A pair of taped battery cores, 169.4 x 64.7 mm in plan, must be kept from touching the metal can round them, while electrolyte still gets in from below. The can is 171.7 x 70.0 mm inside, and the cores grow 2.4 mm in depth on charge. Measured up from the cores' underside, a PP skirt 170.4 x 68.6 mm runs from 193.8 to 198.8 mm, and this part must be fixed to it. A spacer underneath has channels that end at x = ±12, ±36 and ±60 mm, y = ±17.5 mm from the centre. One is used per cell: 1,000,000 a year.

The gap to the can is small, so the barrier has to be film. I use 0.1 mm PP, which withstands electrolyte and heat-seals to the skirt. It is die cut flat and folded over a warm form.

The sheet runs under the cores and 197.5 mm up both broad faces, overlapping the skirt by 3.7 mm. Its inside is 170.4 x 68.6 mm, so cores swollen to about 67.1 mm still fit.

On each narrow face a bottom flap turns up 9 mm, and two side flaps close over it with a 9 mm lap, which shuts the face. Their fold radii differ, 3.24 and 3.12 mm, so that the plies lie over each other. The whole is 171.1 mm wide, which leaves 0.3 mm a side for sliding into the can.

Twelve holes of 4 mm in the floor meet the ends of the spacer's channels and let electrolyte through.

The model, in OpenSCAD:

```openscad
// Core wrap.

$fn = 96;
eps = 0.01;

CORNER_R = 3;
WRAP_LAP = 9;
// holes in the core wrap, over the spacer's channels
DRAIN_D = 4;
DRAIN_GRID = [24, 35, 6, 2];  // x and y spacing, x and y count
// cut for the swollen cores
BAG_T = 0.1;
BAG_W = 170.4;
BAG_D = 68.6;
BAG_H = 197.5;
BAG_FLAPS = [[1, 3.24], [-1, 3.12]];  // side and corner radius: the back flap laps the front one

// A rectangle standing on y = 0, with its two lower corners rounded.
module round_bottom(width, height, radius) {
    hull() {
        for (side = [-1, 1])
            translate([side * (width / 2 - radius), radius])
                circle(radius);
        translate([-width / 2, radius])
            square([width, height - radius]);
    }
}

// A U of sheet, open upward, with its underside on y = 0; the sizes are inside.
module channel(width, height, thickness, radius) {
    difference() {
        round_bottom(width + 2 * thickness, height + thickness, radius + thickness);
        translate([0, thickness])
            round_bottom(width, height + eps, radius);
    }
}

// film under the base and up both broad faces; three flaps lap on each narrow face
difference() {
    union() {
        rotate([90, 0, 90])
            linear_extrude(height = BAG_W - 2 * CORNER_R, center = true)
                channel(BAG_D, BAG_H, BAG_T, BAG_T);
        rotate([90, 0, 0])
            linear_extrude(height = BAG_D - 2 * CORNER_R, center = true)
                channel(BAG_W, WRAP_LAP, BAG_T, BAG_T);
        for (flap = BAG_FLAPS) {
            side = flap[0];
            radius = flap[1];
            translate([0, side * (BAG_D / 2 + BAG_T), 2 * BAG_T])
                rotate([0, 0, 90 + 90 * side])
                    linear_extrude(height = BAG_H - BAG_T)
                        channel(BAG_W + 2 * (radius - CORNER_R), (BAG_D + WRAP_LAP) / 2, BAG_T, radius);
        }
    }
    for (i = [0 : DRAIN_GRID[2] - 1], j = [0 : DRAIN_GRID[3] - 1])
        translate([
            (i - (DRAIN_GRID[2] - 1) / 2) * DRAIN_GRID[0],
            (j - (DRAIN_GRID[3] - 1) / 2) * DRAIN_GRID[1],
            -eps
        ])
            cylinder(h = BAG_T + 2 * eps, d = DRAIN_D);
}
```
